Cover the left flank of a robot's base, over a 140 mm drive wheel that reaches out to y = -218. Datum: the floor between the wheels, x rearward, y to the right.

The base's plan is a superellipse, exponent 2.6, with half axes 269 x 259 mm at the floor and 252 x 246 mm at z = 300. This cover may stand up to 5 mm proud of it. The bumper's seam rises from (x, z) = (-103, 56) through (-28, 162). The rear cover begins near y = -110, and a fixed band lies above z = 205.6.

Three posts with M4 threads end at z = 199.4, at (12, -230), (118, -215) and (211, -138). They stay screwed to the cover and slide out with it, once their own screws are undone from under the chassis. A side lamp fills a notch in the front edge from z = 47 to 175. A tail lamp, z = 156 to 178, wraps the rear corner.

It must slide out sideways under the band, and clear sills and ramps. It takes kicks and daily wiping. 1,500 a year.

One moulded shell can carry the curved flank, both lamp openings and its own fixing flange, so I choose PC-ABS, 3 mm thick and painted. It stands 4 mm proud of the base.

The top turns inward as a flange that rests on the posts and reaches 30 mm in from the base's surface. Screw heads there would catch the band when the cover slides out. Each therefore sits in a well 2.6 mm deep, which hides a 2.2 mm head. Two gussets tie the flange to the wall between the two front posts.

The lower rim is 20 mm above the floor and rises to about 27 mm at the back, where the overhang comes nearest to a ramp. The inside corner behind the top bevel has a 3 mm fillet, and the roots of ribs and wells have 0.7 mm.

The side lamp's opening is a notch, open to the front edge. The tail lamp's window faces the corner, so the mould needs a slide there.

CAD program (build123d, mm):

```python
"""Left wheel cover."""

import math
from functools import cache
from build123d import *

WALL = 3
FILLET, RIB_FILLET, BEVEL_FILLET = 1.3, 0.7, 3  # inside corners between walls, at the roots of ribs, and behind a bevel
SEAM = 0.6
DRAFT = 1
CLEAR = {2.2: 2.6, 2.5: 2.9, 3: 3.4, 3.5: 3.9, 4: 4.5, 5: 5.5, 6: 6.6}  # clearance holes
BASE_ROWS = [(0, -269, 269, 259, 2.6), (300, -252, 252, 246, 2.6)]
RIM_Z, BUMPER_Z = 20, 27  # lower edges of wheel covers and bumper
RIM_RISE = [(170, RIM_Z), (280, BUMPER_Z + 1)]  # the rim rises at the back, to clear the foot of a 5 degree ramp
WELL_D, WELL_DEEP = 10.4, 2.6  # the wheel covers' screws are sunk, so that a cover slides out under the band
COVER_TOP, COVER_PROUD = 205, 4  # wheel covers
LEDGE = 40  # width of the base covers' hidden flanges; this cover's is 10 less
GUSSET_HIGH, GUSSET_DEEP, GUSSET_T = 56, 26, (0.9, 2)  # ribs from the wall to that flange, thick at the foot and at the top
REAR_HALF = 110  # half width of the rear cover
COVER_EDGE = [(-105, 0), (-103, 56, 12), (-28, 162, 20), (-14, 215)]
LENS_SHAPE = [(-107, 70), (-72, 45, 6), (-42, 88, 4), (-41, 116, 4), (-26, 142, 3), (-24, 185), (-60, 185)]
TAIL_X, TAIL_Y, TAIL_Z0, TAIL_Z1 = 152, 150, 156, 178  # tail lenses, from the flank round the rear corner


def along(rows, at):
    """The row at a given first value, on a smooth curve through the given rows."""
    k = max(0, min(len(rows) - 2, sum(r[0] <= at for r in rows) - 1))
    a, b, before, after = rows[k], rows[k + 1], rows[max(k - 1, 0)], rows[min(k + 2, len(rows) - 1)]
    h = b[0] - a[0]
    t = (at - a[0]) / h

    def rate(p, q, r, i):
        if p is q or q is r:
            return (r[i] - p[i]) / (r[0] - p[0])
        return ((q[i] - p[i]) / (q[0] - p[0]) * (r[0] - q[0]) + (r[i] - q[i]) / (r[0] - q[0]) * (q[0] - p[0])) / (r[0] - p[0])

    return [(1 + 2 * t) * (1 - t) ** 2 * a[i] + t * (1 - t) ** 2 * h * rate(before, a, b, i) + t * t * (3 - 2 * t) * b[i]
            + t * t * (t - 1) * h * rate(a, b, after, i) for i in range(1, len(a))]


def plan(rows, z, depth=0):
    """Front, rear, half width and fullness at height z, a wall of that depth inside the surface."""
    here, above = along(rows, z), along(rows, z + 1)
    inward = [depth * math.hypot(1, b - a) for a, b in zip(here, above)]
    return here[0] + inward[0], here[1] - inward[1], here[2] - inward[2], here[3]


def on_plan(size, angle):
    """The point of a plan at an angle from its rear."""
    front, rear, half, n = size
    c, s = math.cos(math.radians(angle)), math.sin(math.radians(angle))
    r = (abs(c) ** n + abs(s) ** n) ** (-1 / n)
    return (front + rear) / 2 + (rear - front) / 2 * r * c, half * r * s


def loop(points):
    """A smooth closed curve through points, in two halves."""
    ring, half = [Vector(p) for p in points], len(points) // 2
    at = lambda k: ring[k % len(ring)]
    way = lambda k: (at(k - 2) - at(k + 2)) / 12 + (at(k + 1) - at(k - 1)) * (2 / 3)
    return Wire([Edge.make_spline([at(k + j) for j in range(half + 1)], [way(k), way(k + half)], parameters=list(range(half + 1)), scale=False) for k in (0, half)])


def section(size, z):
    return loop([(*on_plan(size, a), z) for a in range(0, 360, 15)])


@cache
def drum(*profile):
    """The base's plan swept along a profile of (depth, z)."""
    return Solid.make_loft([section(plan(BASE_ROWS, z, depth), z) for depth, z in profile], ruled=True)


def outline_edges(points, grow=0):
    """Lines and arcs through corners (u, v) or (u, v, radius), grown outward."""
    corners = [Vector(p[0], p[1]) for p in points]
    turn = math.copysign(1, sum(a.cross(b).Z for a, b in zip(corners, corners[1:] + corners[:1])))
    ends, edges = [], []
    for k, p in enumerate(points):
        a, b = (corners[k] - corners[k - 1]).normalized(), (corners[(k + 1) % len(points)] - corners[k]).normalized()
        left, right = Vector(a.Y, -a.X) * turn, Vector(b.Y, -b.X) * turn
        corner = corners[k] + (left + right) * (grow / (1 + left.dot(right)))
        if len(p) < 3:
            ends.append((corner, corner))
            continue
        radius, half = max(p[2] + grow * turn * math.copysign(1, a.cross(b).Z), 0.5), math.acos(a.dot(b)) / 2
        ends.append((corner - a * radius * math.tan(half), corner + b * radius * math.tan(half), corner + (b - a).normalized() * radius * (1 / math.cos(half) - 1)))
    for k, end in enumerate(ends):
        if len(end) == 3:
            edges.append(Edge.make_three_point_arc(end[0], end[2], end[1]))
        edges.append(Edge.make_line(end[1], ends[(k + 1) % len(ends)][0]))
    return edges


def outline(points, grow=0):
    return Face(Wire(outline_edges(points, grow)))


def across(axis, at):
    """The plane of a side view (x, z), front view (y, z) or plan (x, y) at that place on its axis."""
    return {"x": Plane.YZ.offset(at), "y": Plane.XZ.offset(-at), "z": Plane.XY.offset(at)}[axis]


def prism(axis, points, start, end, grow=0, taper=0):
    """An outline drawn along an axis, narrowing by taper degrees toward its end."""
    first = across(axis, start) * outline(points, grow)
    if not taper:
        return Solid.extrude(first, across(axis, end).origin - across(axis, start).origin)
    last = across(axis, end) * outline(points, grow - abs(end - start) * math.tan(math.radians(taper)))
    return Solid.make_loft([first.outer_wire(), last.outer_wire()], ruled=True)


def rectangle(u0, u1, v0, v1, r=None):
    return [(u, v, r) if r else (u, v) for u, v in ((u0, v0), (u1, v0), (u1, v1), (u0, v1))]


def block(x0, x1, y0, y1, z0, z1):
    return prism("z", rectangle(x0, x1, y0, y1), z0, z1)


def rod(axis, at, start, end, d, taper=0):
    """A round boss or hole along an axis, d across at its start and widening by taper degrees."""
    plane = across(axis, start)
    plane = Plane(plane.from_local_coords(at), z_dir=across(axis, end).origin - plane.origin)
    length = abs(end - start)
    if taper:
        return Solid.make_cone(d / 2, d / 2 + length * math.tan(math.radians(taper)), length, plane)
    return Solid.make_cylinder(d / 2, length, plane)


def creases(solid):
    """The edges at which two faces meet at an angle."""
    normals = {}
    for face in solid.faces():
        for edge in face.edges():
            normals.setdefault(edge, []).append(face.normal_at(edge @ 0.5))
    return [edge for edge, pair in normals.items() if pair[0].get_angle(pair[-1]) > 20]


def rounded(solid, radius, where):
    """A solid with a fillet on each crease whose middle lies where asked."""
    with BuildPart() as part:
        add(solid)
        fillet([edge for edge in creases(part.part) if where(edge.center())], radius)
    return part.part


def blended(solid, tools, radius=FILLET):
    """The room inside a cover less its ribs and wells, with a fillet at their roots."""
    with BuildPart() as part:
        add(solid)
        add(tools, mode=Mode.SUBTRACT)
        fillet(part.edges(Select.NEW), radius)
    return part.part


def round_base(z, depth, angles):
    """Points at that depth inside the base's surface, at angles from the rear."""
    return [tuple(round(v) for v in on_plan(plan(BASE_ROWS, z, depth), a)) for a in angles]


COVER_POSTS = round_base(COVER_TOP, 20, (-87, -62, -34))  # on the left


def behind(edge, grow=0):
    """All that lies behind a seam that rises on the flank."""
    return prism("y", [(edge[0][0], -50), *edge, (400, edge[-1][1]), (400, -50)], -300, 300, grow)


def rear_zone(grow=0):
    return prism("x", [(-REAR_HALF + 3, -20), (REAR_HALF - 3, -20), (REAR_HALF + 3, 230), (-REAR_HALF - 3, 230)], 100, 320, grow)


def bevelled(depth, z0, top, bevel, proud=0):
    """A base cover's form: the flank, a bevel (wide, high), and a flat top."""
    wide, high = bevel
    return drum((depth - proud, z0 - depth), (depth - proud, top - high - depth * 0.4), (wide + depth * 0.4 - proud, top - depth))


def wheel_cover_form(depth):
    return bevelled(depth, RIM_Z, COVER_TOP, (11, 15), COVER_PROUD)


def flange_holes(top, screws, ledge=LEDGE, d=CLEAR[4]):
    """The opening inside a cover's top flange, and its screw holes."""
    opening = Solid.extrude(Face(section(plan(BASE_ROWS, top, ledge), top - 10)), (0, 0, 12))
    return [opening, *(rod("z", at, top - 7, top + 1, d) for at in screws)]


def lens_zone(grow=0):
    return prism("y", LENS_SHAPE, -300, -200, grow)


def tail_zone(grow=0):
    return prism("x", rectangle(-300, -TAIL_Y, TAIL_Z0, TAIL_Z1), 300, TAIL_X - grow, grow + 2, 0.8)


def on_base(angle, z):
    """A place on the base's surface: x points up, and z out of it."""
    size = plan(BASE_ROWS, z)
    (x, y), (xa, ya), (xb, yb) = (on_plan(size, angle + step) for step in (0, -1, 1))
    return Location(Plane((x, y, z), x_dir=(0, 0, 1), z_dir=(yb - ya, xa - xb, 0)))


def gussets(top, angles, proud=0, high=GUSSET_HIGH, reach=GUSSET_DEEP):
    def level(z, deep, t):
        return (across("x", z) * outline(rectangle(-t / 2, t / 2, proud - deep, proud + WALL))).outer_wire()

    rib = Solid.make_loft([level(-high, -1, GUSSET_T[0]), level(0, reach, GUSSET_T[1])], ruled=True)
    return [on_base(angle, top - WALL / 2) * rib for angle in angles]


def under_rim(grow=0):
    return prism("y", [(-300, RIM_Z), *RIM_RISE, (400, RIM_RISE[-1][1]), (400, -50), (-300, -50)], -400, 400, grow)


def cover_wells(depth):
    return [rod("z", at, COVER_TOP - WELL_DEEP - depth, COVER_TOP + 1, WELL_D + 1.4 * depth, DRAFT) for at in COVER_POSTS]


def wheel_cover_room():
    room = rounded(wheel_cover_form(WALL), BEVEL_FILLET, lambda p: p.Z > RIM_Z)
    return blended(room, gussets(COVER_TOP, (-79, -70), COVER_PROUD) + cover_wells(WALL), RIB_FILLET)


@cache
def make_left_wheel_cover():
    with BuildPart() as cover:
        add(wheel_cover_form(0))
        add(behind(COVER_EDGE) & block(-200, 400, -300, -100, 0, 300), mode=Mode.INTERSECT)
        add([rear_zone(SEAM), wheel_cover_room()], mode=Mode.SUBTRACT)
        add([lens_zone(), tail_zone(), under_rim(), *cover_wells(0)], mode=Mode.SUBTRACT)
        add(flange_holes(COVER_TOP, COVER_POSTS, LEDGE - 10), mode=Mode.SUBTRACT)
    return cover.part


result = make_left_wheel_cover()
```
